Design the ring that shows a robotic mower's status all round, and closes the gap between the antenna's seat and its saucer-shaped cover. Take radii from the antenna's axis and heights from the seat's top face. The seat is 106 in radius, with an upright wall whose outer face is at 98.85 and a step 1.2 high at its foot. The saucer's underside comes down to 20 high, out to radius 119, and has a bore of radius 116.15. Each joint takes an O-ring of 3 mm cord, which wants a gap of 2.3 and a height of 4. Lamps sit on a board of radius 98, 9 to 10.6 high. Screws pull the saucer down onto the ring and onto three pillars of the seat, 24 high, where its floor lands. It faces sun and hose water, and 50,000 are needed a year.

Light has to get out and water must not get in, and one revolved section does both. Diffusing PC spreads the separate lamps into a band; it must be a UV-stabilised grade, as plain PC yellows and turns brittle in the sun. It is injection moulded and drawn along the axis.

The visible wall is about 3 mm thick and leans outward, from radius 107 at the seat to 117 under the saucer, so it faces the lamps and sheds water. Its rim ends at radius 118, 1 mm inside the saucer's edge.

The ring is held between seat and saucer, 20 mm apart, and needs no screws of its own. The pillars stop the saucer at the same height, so a ring moulded a little low isn't clamped, and only its O-rings hold it. At the foot, a collar at radius 101.15 leaves 2.3 mm to the seat's wall, and a small roof keeps that O-ring down. At the top, a lip at 113.85 leaves the same gap to the saucer's bore. Both cords are squeezed radially by 0.7 of 3 mm, or 23 %, so the seal doesn't depend on how hard the screws pull.

The part in OpenSCAD (millimetres):

```openscad
// Light ring, round the antenna's axis. The seat's top face lies at z = 219.

$fn = 360;

SEAT_R = 106;
SEAT_Z = 219;
SAUCER_R = 119;
SAUCER_RIM = 239;
FOOT_SEAL = 100;
RIM_SEAL = 115;
SEAL_GAP = 2.3;
SEAL_STEP = 1.2;
SEAL_ROOM = 4;

top = SAUCER_RIM;
foot = FOOT_SEAL + SEAL_GAP / 2;
lip = RIM_SEAL - SEAL_GAP / 2;
step = SAUCER_RIM + SEAL_STEP;
roof = SEAT_Z + SEAL_STEP + SEAL_ROOM;

module light() {
    rotate_extrude()
        polygon([
            [foot + 0.9, SEAT_Z],
            [SEAT_R + 1, SEAT_Z],
            [SAUCER_R - 2.2, top - 4.5],
            [SAUCER_R - 1.2, top - 4.3],
            [SAUCER_R - 1, top],
            [lip + 2, top],
            [lip + 1.9, step],
            [lip + 0.03, step],
            [lip - 0.03, step + 3.5],
            [lip - 0.5, step + 4.3],
            [lip - 1.4, step + 4.3],
            [lip - 1.6, top - 6],
            [SEAT_R - 0.6, SEAT_Z + 2.8],
            [foot + 2, SEAT_Z + 2.8],
            [foot + 1.8, roof + 1.4],
            [foot - 1.6, roof + 1.4],
            [foot - 1.55, roof],
            [foot - 0.03, roof],
            [foot + 0.03, SEAT_Z + 1.6]
        ]);
}

light();
```
